The turning ring of a gearhead's crossed roller bearing carries a robot arm: 258 N m of tilt, up to 1.1 kN on a roller, and 284 N m of torque. Taking its motor-side face as zero, 6 mm rollers run at 6 mm on an 85 mm circle inside an 86 mm bore, an 84 mm seal rubs between 14.5 and 19.5, and a gear with a 69.5 mm spigot, 4 mm long, seats at 20; a flexible gear 63.4 mm across, lifted 0.27 mm, works through the middle. On a 77 mm circle in the output face come sixteen M4 screws at 22.5° steps, M3 screws at 11.25° and 56.25° and every 90° from each, and 3 mm dowels at 33.75° and 213.75°. It turns at up to 55 rpm and lives in grease, and the year's quantity is 1,500.

One ring serves as race, seal land and threaded flange, because the screws on 77 mm leave no room for a separate bearing. It is turned from 100Cr6 tube, quenched and tempered to 30 to 35 HRC, and drilled and tapped in that state. Then only the V track is induction hardened, 0.8 mm deep, and the track and the seal land are ground. The threads end 3 mm from the track and stay tough. The land is left as tempered, because the M4 threads run 1.5 mm behind it: so thin a wall would harden through and could crack. At 55 rpm the seal's lip rubs at only 0.24 m/s, for which 30 HRC is enough in grease.

The outside is 84 mm to suit the seal, 1 mm clear of the outer ring. The 66 mm bore leaves at least 1 mm round the lifted flexible gear and lets its teeth pass at assembly. All threads are 7.5 mm deep and blind, so grease cannot creep along the screws, and their drillings stop short of the track.

The spigot's seat is 4.5 mm deep for a 4 mm spigot. The gear therefore lands on the flat face, where friction carries the torque. The dowels, 6 mm deep, only set the angle.

CAD program (FreeCAD, mm):

```python
"""Inner ring."""

import FreeCAD as App
import Part
from FreeCAD import Vector
from math import cos, radians, sin, sqrt, tan

EDGE = 0.5  # chamfer on outer edges and lead-ins
BREAK = 0.3  # chamfer on thin walls
DRILL_POINT = 140
PITCH = {3: 0.5, 4: 0.7, 5: 0.8}
OUTPUT_CIRCLE, OUTPUT_SCREW, OUTPUT_THREAD_L = 77, 4, 7.5
OUTPUT_STEP = 360 / 16
OUTPUT_ANGLES = [OUTPUT_STEP * k for k in range(16)]
SPLINE_SCREW_ANGLES = [0.5 * OUTPUT_STEP + 90 * k for k in range(4)]
DOWEL_ANGLES = [1.5 * OUTPUT_STEP + 180 * k for k in range(2)]
COVER_SCREW_ANGLES = [2.5 * OUTPUT_STEP + 90 * k for k in range(4)]
KEEP_SCREW = 3
DOWEL_D = 3
DOWEL_SUNK = 6
OUTPUT_SEAL = (84, 94, 5)
PLATE_T = 7
RIM_T = 3
ROLLER_CIRCLE = 85
ROLLER_D = 6
TRACK_Z = 7
TRACK_HALF = ROLLER_D / sqrt(2)  # half the diagonal of the square that the two V tracks enclose
TRACK_RELIEF_W = 1  # half-round relief and grease way at the foot of each V
INNER_D, INNER_BORE, INNER_W, INNER_SETBACK = OUTPUT_SEAL[0], 66, 20, 1
SPIGOT_D = 69.5
SPIGOT_L = 4
FLEX_AT = PLATE_T
RING_AT = FLEX_AT + RIM_T
TRACK_AT = RING_AT + TRACK_Z
INNER_AT = RING_AT + INNER_SETBACK


def polar(r, angle):
    return r * cos(radians(angle)), r * sin(radians(angle))


def on_circle(d, angles, z=0):
    return [Vector(*polar(d / 2, a), z) for a in angles]


def chamfered(corners):
    """Points (diameter, z) of a closed half section; a corner's third number is its chamfer."""
    points = []
    for before, (d, z, *size), after in zip(corners[-1:] + corners, corners, corners[1:] + corners[:1]):
        if not size:
            points.append((d, z))
            continue
        for other in (before, after):
            way = Vector((other[0] - d) / 2, 0, other[1] - z).normalize() * size[0]
            points.append((d + 2 * way.x, z + way.z))
    return points


def turned(wire):
    """The solid that a closed half section in the XZ plane makes around the Z axis."""
    return Part.Face(wire).revolve(Vector(0, 0, 0), Vector(0, 0, 1), 360)


def half_section(corners):
    """The wire that a turned piece is revolved from."""
    points = [Vector(d / 2, 0, z) for d, z in chamfered(corners)]
    return Part.makePolygon(points + points[:1])


def drilled(d, depth):
    """Corners at the foot of a hole drilled down from z = 0."""
    return [(d, -depth), (0, -depth - d / 2 / tan(radians(DRILL_POINT / 2)))]


def tap_drill(size, length):
    """Diameter and depth of the drilling under a blind thread."""
    return size - PITCH[size], length + 3 * PITCH[size]


def ream_drill(size, length):
    """Diameter and depth of the drilling under a blind reamed hole."""
    return size - 0.2, length + 1


def blind_hole(size, length, drill):
    """The room that a blind hole takes below z = 0, tapped or reamed in a deeper drilling."""
    foot = drilled(*drill(size, length))
    return turned(half_section([(0, 0), (size, 0), (size, -length), (foot[0][0], -length), *foot]))


def track(land_d, z):
    """Points of a 90 degree V track in the land of that diameter: mouth, foot, floor of the relief, foot, mouth."""
    floor, relief = ROLLER_CIRCLE / 2 - TRACK_HALF, TRACK_RELIEF_W / 2
    foot, mouth = floor + relief, land_d / 2 - floor
    return [Vector(land_d / 2, 0, z - mouth), Vector(foot, 0, z - relief), Vector(floor, 0, z),
            Vector(foot, 0, z + relief), Vector(land_d / 2, 0, z + mouth)]


def track_section(land_d, z):
    near_mouth, near_foot, floor, far_foot, far_mouth = track(land_d, z)
    return Part.Wire([
        Part.makeLine(far_foot, far_mouth),
        Part.makeLine(far_mouth, near_mouth),
        Part.makeLine(near_mouth, near_foot),
        Part.Arc(near_foot, floor, far_foot).toShape()])


seat_z = INNER_W - SPIGOT_L - EDGE
ring = turned(half_section([
    (INNER_BORE, 0, EDGE), (INNER_D, 0, BREAK), (INNER_D, INNER_W, EDGE),
    (SPIGOT_D, INNER_W, EDGE), (SPIGOT_D, seat_z), (INNER_BORE, seat_z)]))
ring = ring.cut(turned(track_section(INNER_D + EDGE, TRACK_AT - INNER_AT)))

holes = []
for hole, angles in (
    (blind_hole(OUTPUT_SCREW, OUTPUT_THREAD_L, tap_drill), OUTPUT_ANGLES),
    (blind_hole(KEEP_SCREW, OUTPUT_THREAD_L, tap_drill), SPLINE_SCREW_ANGLES + COVER_SCREW_ANGLES),
    (blind_hole(DOWEL_D, DOWEL_SUNK, ream_drill), DOWEL_ANGLES),
):
    holes += [hole.translated(p) for p in on_circle(OUTPUT_CIRCLE, angles, INNER_W)]

result = ring.cut(holes)
Part.show(result)
```
